Two start buttons, one on each side of a pouch cell sealer, must both be held while its lid closes. Each needs a guard above it, so that nothing that drops or leans on the machine presses it. We use one guard a side, 400 a year. Left and right should be the same part.

Datum: top of the floor plate's border, on the machine's centreline, level with the base's front wall; x outward, y back.

- **Border:** ends at x 200 and y -10. From x 175 inward and y 10 back, the chamber floor rises 6 mm above it.
- **Button:** 40 mm head, x 201 to 211, centred at y 36 and 47 mm below the border. A gloved hand reaches it from the side.
- **Lid cylinder's anchor:** starts at y 120.
- **Glove box:** nothing may pass x 260.

Allow for a hand leaning on the outer edge with 100 N. Bare hands also pass underneath.

A flat plate is enough, and being flat it serves both sides: the left guard is the right one turned over. It is laser cut from 3.04 mm S235, tumbled because hands pass under its edges, and powder coated.

It reaches to x 235, 24 mm beyond the button's head, and runs from y -25 to 70, so the whole head lies under it. The head's top is 27 mm below the plate, and the side stays open for the hand.

The outline is an L that passes round the raised chamber floor, 2 mm clear at the side and 1 mm in front. One M4 screw sits in the short leg in front of that floor, the other far back beside it. They are 63 mm apart, so the guard can't swing.

With 100 N on the edge, 35 mm outside the border, the stress is 100 x 35 / (95 x 3.04² / 6) = 24 MPa. The outer corners have a radius of 8 mm.

The part in build123d (millimetres):

```python
"""Wing. Shields a start button from above. The left one is the same blank turned over."""

from build123d import *

CLEAR = {3: 3.4, 4: 4.5, 5: 5.5, 6: 6.6, 8: 9, 10: 11}  # ISO 273
LAND_W = 350
LAND_FRONT = 10
WING_SPAN, WING_FRONT, WING_REAR, WING_TONGUE, WING_R, WING_T = 470, -25, 70, 158, 8, 3.04
WING_SCREWS = [(167, 1), (188, 60)]
CUT = Mode.SUBTRACT

notch = (LAND_W / 2 + 2, LAND_FRONT - 1)
with BuildPart() as wing:
    with BuildSketch() as outline:
        Polygon((WING_TONGUE, WING_FRONT), (WING_SPAN / 2, WING_FRONT), (WING_SPAN / 2, WING_REAR), (notch[0], WING_REAR), notch, (WING_TONGUE, notch[1]), align=None)
        fillet(outline.vertices().filter_by_position(Axis.X, 0, notch[0] + 1), 2)
        fillet(outline.vertices().group_by(Axis.X)[-1], WING_R)
        with Locations(*WING_SCREWS):
            Circle(CLEAR[4] / 2, mode=CUT)
    extrude(amount=WING_T)

result = wing.part
```
